A welded forklift mast is lowered between two legs and bolted to them. On each side a nominal 2 mm gap remains between the mast's cheek and the leg's web, and it must be filled before the bolts are tightened.

Measure y from the load axle (rear negative) and z from the floor. The flat faces overlap from z 75, where a floor plate closes the gap, to z 205, where it is open. Lengthwise they overlap from y −95 to −700. Four M20 bolts cross the gap at z 140, y −360, −455, −550 and −645. They are already in place, only slackened, when the gap is measured. The worst bolt carries about 7 kN of shear by friction. 600 pieces a year; the actual gap varies from truck to truck.

The bolts are in the way, so the filler must slip over them from the open top. I make a comb: a flat plate with four slots open at the bottom. Each slot is 24 mm wide and ends at z 154, which leaves 2 mm beside the bolt and 4 mm above it when the comb stands on the floor plate.

It covers y −320 to −685, 40 mm past the outer bolt centres. The teeth between the slots are 71 mm wide, so each bolt clamps on solid metal at both sides and friction can carry the shear. A 51 mm band joins the teeth on top, flush with the web, where a fitter can tap it.

Laser-cut S235 suits this, because the same outline can be cut from other sheet thicknesses when a gap is not 2 mm. Zinc plating keeps rust out of the joint without the soft layer that thick paint would leave under the bolts.

CAD program (CadQuery, mm):

```python
"""Mast shim."""

import cadquery as cq

PLATE = 20
BELLY = 55
FLOOR = BELLY + PLATE
LEG_TOP = 205
SHIM = 2  # the welded mast drops between the legs with this play a side, and shims are picked to fill it
CHEEK_BOLTS = [(y, 140) for y in (-360, -455, -550, -645)]

(front, z), (rear, _) = CHEEK_BOLTS[0], CHEEK_BOLTS[-1]

slots = (
    cq.Workplane("YZ")
    .pushPoints([(y, (z + 14) / 2) for y, _ in CHEEK_BOLTS])
    .rect(24, z + 14)
    .extrude(SHIM)
    .edges("|X")
    .fillet(10)
)

result = (
    cq.Workplane("YZ")
    .center((rear + front) / 2, (FLOOR + LEG_TOP) / 2)
    .rect(front - rear + 80, LEG_TOP - FLOOR)
    .extrude(SHIM)
    .edges("|X")
    .fillet(4)
    .cut(slots)
)
```
